- Brake lining at the hinge of a lifting arm. It has to hold the arm wherever the hand leaves it.
- Datum: pivot axis and the side face of a fixed aluminium head, on which the lining rubs. That face ends 14.2 mm below the axis.
- A bush flange, 22 mm across, stands 1 mm out of the face round the axis.
- On the other side a steel washer, 40 mm across with a bore of about 20, turns with the arm. The lining may be bonded to it.
- A disc spring presses the washer toward the head, with 950 N when the two are 2 mm apart. It is then 0.8 mm flatter than free; at 0.4 mm it gives about 650 N. The steel washer must not touch the bush flange as the lining wears.
- Wanted: about 5.5 N m of friction, against 1.8 N m of arm weight, with no jerk at the start.
- 40° up and down, 200 times an hour, dry, with copper dust about.
- 60 a year.

Friction has to come from a small ring and stay steady when dry. Bare steel on the aluminium head would scuff it, so the ring is phenolic laminate, milled from 2 mm sheet.

- Outside it matches the steel washer, 40 mm, for the largest lever. The 25 mm bore clears the bush's flange by 1.5 mm all round.
- The mean radius is about 16.3 mm. 5.5 N m then asks a friction of 5.5 / (950 x 0.0163) = 0.36. That is an estimate for this pair, to be tested.
- The head's lower edge leaves part of the ring in the air. Some 650 mm² still touch, so the pressure is 950 / 650 = 1.5 MPa, low for laminate.
- 2 mm thickness sets the spring to its 950 N. It also keeps the steel washer 1 mm off the bush's flange. Wear can't use all of that, as the spring is slack after 0.8 mm. After 0.4 mm the brake still has 0.36 x 650 x 0.0163 = 3.8 N m, short of the 5.5 wanted but twice the arm's weight. The lining must be changed when it is down to 1.6 mm.
- One face is glued to the steel washer, so all sliding happens on the head.

CAD program (OpenSCAD, mm):

```openscad
// Friction washer.

$fn = 192;

BRAKE_D = 40;
LINING_BORE = 25;
LINING_T = 2;
eps = 0.01;

module ring(inside, outside, height) {
    difference() {
        cylinder(d = outside, h = height);
        translate([0, 0, -eps])
            cylinder(d = inside, h = height + 2 * eps);
    }
}

ring(LINING_BORE, BRAKE_D, LINING_T);
```
